- The main deck of a small quadcopter: it carries arms, circuit boards, video unit and camera cage.
- Datum: midpoint between the motors, x forward, y left.
- Standoffs on top: M2.5 at (±22, ±12); M2 at (-63.5, ±8) and (29.7, 0).
- Arms lie underneath, held against the deck by a clamp plate below them, outward from the M2.5 points at 64.5° to the x axis. Each has a press nut 10.5 mm further out, in a 4.2 mm hole.
- Boards: M2 on a 16, 20 or 25.5 mm square at the centre. Video unit: M2 on a 25.5 or 20 mm square at x = -43.
- Camera plates: tabs 4 × 1.5 mm at x = 38 and 49, y = ±11.95, a push fit.
- Bumpers fill y = ±10 to ±14 ahead of x = 53.7.
- A 2.4 GHz wire antenna lies across the top at x = -71, 0.6 mm clear.
- Load: 4.5 N thrust at each motor, 60 mm from its standoff; 100 N in a crash.
- 150 a year.

The antenna wire rules out metal and carbon, which would detune it. Phenolic and glass-epoxy laminates both insulate. Phenolic costs less, but is too weak for a crash, so the plate is a flat outline routed from 3 mm glass-epoxy, with no tooling. It weighs about 22 g, twice as much as one of 2 mm phenolic.

Four ears reach 15 mm out along the arms, past the press nuts, to support each arm. Ahead of x = 53.5 the plate narrows to 9.7 mm a side and passes between the bumpers. Its inner corners there have a radius of 0.5 mm, which clears the bumpers' edges by 0.14 mm; a radius of 1 mm would overlap them by 0.06 mm. Four windows take out weight along the middle.

At the centre, slots run from the 16 to the 20 mm square; the other board holes are round. The tab slots are 3.94 mm long for a 0.06 mm squeeze, and a relief across each end keeps that end flat where a round cutter would leave corners.

Thrust is light work. The 100 N crash load is not: taken at an ear's edge, 400 N × 4.5 mm on the 4.4 mm³ of a 2 mm plate is about 400 MPa, three times the 130 MPa or so that phenolic bears, and the ears would crack. In 3 mm glass-epoxy, 1800 N mm on 10 mm³ is 180 MPa, against some 350 MPa. The ears must still be tested.

The boards' screws have no length to spare for the third millimetre. Their designer is asked for 21 mm in place of 20 mm, cut from 25 mm screws; 22 mm would touch the battery strap. The other screws through the plate keep at least 3 mm of thread.

The part in CadQuery (millimetres):

```python
"""Bottom plate."""

import math

import cadquery as cq

DECK_T = 3  # this plate, of glass-epoxy; in 2 mm phenolic the ears would crack in a crash
CAGE_T = 1.5
EDGE = 0.3
M2_CLEAR = 2.2
M25_CLEAR = 2.7
POST_X = 22
POST_Y = 12
TAIL_X = -63.5
TAIL_Y = 8
NOSE_X = 29.7
ARM_ANGLE = 64.5
NUT_S = 10.5
NUT_SHANK = 4.2
STACK, SMALL_STACK, VIDEO_PATTERN = 20, 16, 25.5  # M2 board patterns
VIDEO_X = -43  # middle of the video unit; the heads of its front screws pass behind the clamp plate and the rear arms
DECK_TAB_L, DECK_TABS_X, TAB_RELIEF = 4, (38, 49), 1.5
TAB_GRIP, TAB_PLAY = 0.06, 0.04  # the cage's tabs are a push fit along their slots, and close across them
DECK_OUTLINE = [(-74.5, 10.5, 3), (-65, 11, 5), (-58.5, 16, 5), (-32, 16, 2), (-32, 23.7, 4), (-25, 27.3, 4), (-17, 16.5, 6), (17, 16.5, 6), (25, 27.3, 4), (32, 23.7, 4), (32, 15.3, 5),
                (53.5, 15.3, 1), (53.5, 9.7, 0.5), (70, 9.7, 2), (74.5, 4, 2)]
DECK_WINDOWS = [(VIDEO_X, 13, 13), (0, 10, 10), (47, 14, 12), (65.5, 13, 10)]  # x, length, width
CAMERA_W = 20
WALL = 1.2
CAGE_Y = CAMERA_W / 2 + WALL


def both_sides(half):
    """An outline that is symmetric about the x axis, from its left half."""
    return half + [(x, -y, r) for x, y, r in reversed(half)]


def square(pitch, x=0):
    return [(x + a * pitch / 2, b * pitch / 2) for a, b in ((1, 1), (1, -1), (-1, -1), (-1, 1))]


def four_corners(x, y):
    return [(a * x, b * y) for a in (1, -1) for b in (1, -1)]


POSTS = four_corners(POST_X, POST_Y)
NUTS = four_corners(
    POST_X + NUT_S * math.cos(math.radians(ARM_ANGLE)),
    POST_Y + NUT_S * math.sin(math.radians(ARM_ANGLE)),
)
SLIM_POSTS = [(TAIL_X, TAIL_Y), (TAIL_X, -TAIL_Y), (NOSE_X, 0)]
DECK_SLOTS = [(x, side * (CAGE_Y + CAGE_T / 2)) for x in DECK_TABS_X for side in (1, -1)]
DECK_HOLES = {M2_CLEAR: SLIM_POSTS + square(VIDEO_PATTERN) + square(VIDEO_PATTERN, VIDEO_X) + square(STACK, VIDEO_X), M25_CLEAR: POSTS, NUT_SHANK: NUTS}

# outline, with a radius at each corner
outline = both_sides(DECK_OUTLINE)
plate = cq.Workplane("XY").polyline([(x, y) for x, y, _ in outline]).close().extrude(DECK_T)
for x, y, radius in outline:
    plate = plate.edges(cq.selectors.NearestToPointSelector((x, y, DECK_T / 2))).fillet(radius)
plate = plate.faces(">Z").edges().chamfer(EDGE)

# windows
for x, length, width in DECK_WINDOWS:
    window = (
        cq.Workplane("XY")
        .box(length, width, DECK_T, centered=(True, True, False))
        .edges("|Z")
        .fillet(2.5)
        .translate((x, 0, 0))
    )
    plate = plate.cut(window)

# diagonal slots that take both board patterns
board_slots = (
    cq.Workplane("XY")
    .polarArray((STACK + SMALL_STACK) / 4 * math.sqrt(2), 45, 360, 4)
    .slot2D((STACK - SMALL_STACK) / math.sqrt(2) + M2_CLEAR, M2_CLEAR)
    .extrude(DECK_T)
)
plate = plate.cut(board_slots)

# tab slots; a relief across each end leaves that end flat
slot_l = DECK_TAB_L - TAB_GRIP - TAB_RELIEF
slot_w = CAGE_T + TAB_PLAY
slots = cq.Workplane("XY").pushPoints(DECK_SLOTS).rect(slot_l, slot_w).extrude(DECK_T)
reliefs = (
    cq.Workplane("XY")
    .pushPoints([(x + end * slot_l / 2, y) for x, y in DECK_SLOTS for end in (1, -1)])
    .slot2D(slot_w + TAB_RELIEF, TAB_RELIEF, 90)
    .extrude(DECK_T)
)
plate = plate.cut(slots).cut(reliefs)

# screw holes
for d, places in DECK_HOLES.items():
    plate = plate.cut(cq.Workplane("XY").pushPoints(places).circle(d / 2).extrude(DECK_T))

result = plate
```
